Under each arm of a racing quadcopter a speed controller needs a cover against knocks and grass. Take the motor's axis on the arm's flat underside as datum, with u outward. The arm is 22 mm wide from u = −70 to −44 and narrows to 17 mm at −17.5. The board spans u = −62 to −26, is 17.2 mm wide at the root but narrows from u = −45 to 15 mm at −40 and 13.4 mm at −26, and its face lies 1.8 mm below the arm with parts on it; it must shed heat to air blown in from above. Three 1.3 mm motor leads come down at u = −18. Two M3 motor screws, at (−6.7, 6.7) and (−5.7, −5.7), can hold the cover, inside a landing leg's cup of 13.7 mm inner and 15 mm outer radius, whose rim has a notch 10.4 mm wide and 1.6 mm deep toward the board. The body's wall begins at u = −65.3, with a notch on the arm's line, 7.2 mm deep from the arm's underside, 6 mm wide at its mouth and 5.75 mm at its floor. Make 8,000 a year, light and tough.

At 8,000 a year a thin, tough trough suits injection moulding in glass-filled nylon. The part opens upward, so a plain core forms the inside, and the sides have 1.5° of draft.

Walls are 1.2 mm, save the end wall of the leads' channel, next to the seat, which is only 0.6 mm. That is a weak spot, since every knock on the trough reaches the screws through it. It must be 1.2 mm too: the channel's room should start at u = −16.5 instead of −15.9, which still leaves 0.85 mm to the leads. The trough is 5.7 mm deep at the motor end and 7 mm at the root, where the feed wires leave. A narrower channel, which houses the motor leads, joins it to a flat seat 1.5 mm thick that fits inside the leg's cup and runs out through the notch in its rim. The seat's two holes are 4.5 mm, for brass sleeves that carry the screws' clamp, since nylon would creep under it.

Both screws are at one end, so the other needs a guide. A tongue 5.4 mm wide enters the wall's notch with 0.18 to 0.2 mm on each side, as the notch narrows with depth, and keeps the shell in line.

Four slots of 9 × 2 mm in the floor let out cooling air and water.

The model, in build123d:

```python
"""Arm shell."""

import math
from build123d import *

ROOT_U = -69.5
MOTOR_CROSS = (16, 19)  # the standard cross of four M3 on a 22 mm motor
MOTOR_HOLES = [(MOTOR_CROSS[k % 2] / 2, 45 + 90 * k) for k in range(4)]
SLEEVE_R = 4.2
SHELL_WALL, SHELL_END_U, SHELL_DEPTH = 1.2, -22, (5.7, 7)
SHELL_ROOT_U = ROOT_U + SLEEVE_R + 0.2
NECK_U, NECK_HALF, NECK_DEPTH = -15.3, 5.2, 3.4
SEAT_T, LIMITER_D = 1.5, 4.5  # brass sleeves carry the motor screws' clamp through the plastic seats
WAY_W = 6  # width of the notch in the body's wall, at its mouth
OUTLETS_U, OUTLET = (-31, -36, -41, -51), (9, 2)  # let cooling air and water out of the shell, away from the feed's lands
UP = (Align.CENTER, Align.CENTER, Align.MIN)


def polar(radius, angle):
    return radius * math.cos(math.radians(angle)), radius * math.sin(math.radians(angle))


def outline(corners):
    """A face through corners (x, y) or (x, y, radius)."""
    with BuildSketch() as sketch:
        Polygon(*[c[:2] for c in corners], align=None)
        for x, y, radius in (c for c in corners if len(c) == 3):
            fillet(sketch.vertices().sort_by_distance((x, y))[0], radius)
    face = sketch.face()
    return face if face.normal_at().Z > 0 else -face


def about_x(half):
    """The corners of an outline whose +y half is given."""
    return half + [(c[0], -c[1], *c[2:]) for c in reversed(half) if c[1]]


def lathed(corners):
    """A face in the upright plane along the arm, through corners (u, z)."""
    return Plane.XZ * outline(corners)


def trough(inset):
    """The arm shell's box, or with an inset the room in it. It hangs from z = 0."""
    root = SHELL_ROOT_U - inset
    edge = [(SHELL_END_U - inset, 8.1 - inset, 2.4 - inset), (-40, 9.2 - inset, 4), (-44, 10.4 - inset, 4), (root, 10.4 - inset)]
    floor = [(SHELL_END_U, inset - SHELL_DEPTH[0]), (SHELL_ROOT_U + 4, inset - SHELL_DEPTH[1]), (root - 1, inset - SHELL_DEPTH[1]), (root - 1, 0), (SHELL_END_U, 0)]
    with BuildPart() as box:
        extrude(outline(about_x(edge)), -SHELL_DEPTH[1] - 1, taper=1.5)
        extrude(lathed(floor), 12, both=True, mode=Mode.INTERSECT)
    return box.part


def neck(inset):
    """The channel for the motor's wires."""
    with BuildPart() as channel:
        extrude(outline(about_x([(NECK_U - inset / 2, NECK_HALF - inset), (SHELL_END_U - 1 - inset, NECK_HALF - inset)])), inset - NECK_DEPTH, taper=1.5)
    return channel.part


seat = about_x([(-2, 10.4, 1.5), (-8.8, 10.4, 3), (-12.2, NECK_HALF - 0.4, 1), (NECK_U - 0.4, NECK_HALF - 0.4)])  # inside the leg's cup
with BuildPart() as shell:
    add(trough(0))
    add(neck(0))
    extrude(outline(seat), -SEAT_T)
    add(trough(SHELL_WALL), mode=Mode.SUBTRACT)
    add(neck(SHELL_WALL), mode=Mode.SUBTRACT)
    with Locations((SHELL_ROOT_U, 0, -SHELL_DEPTH[1])):  # a tongue in the wall's notch keeps the shell in line
        Box(4, WAY_W - 0.6, SHELL_WALL, align=UP)
    with BuildSketch():
        with Locations(*[(u, 0) for u in OUTLETS_U]):
            SlotOverall(*OUTLET, rotation=90)
    extrude(amount=-SHELL_DEPTH[1], mode=Mode.SUBTRACT)
    with Locations(*[polar(*hole) for hole in MOTOR_HOLES[1:3]]):
        Hole(LIMITER_D / 2)

result = shell.part
```
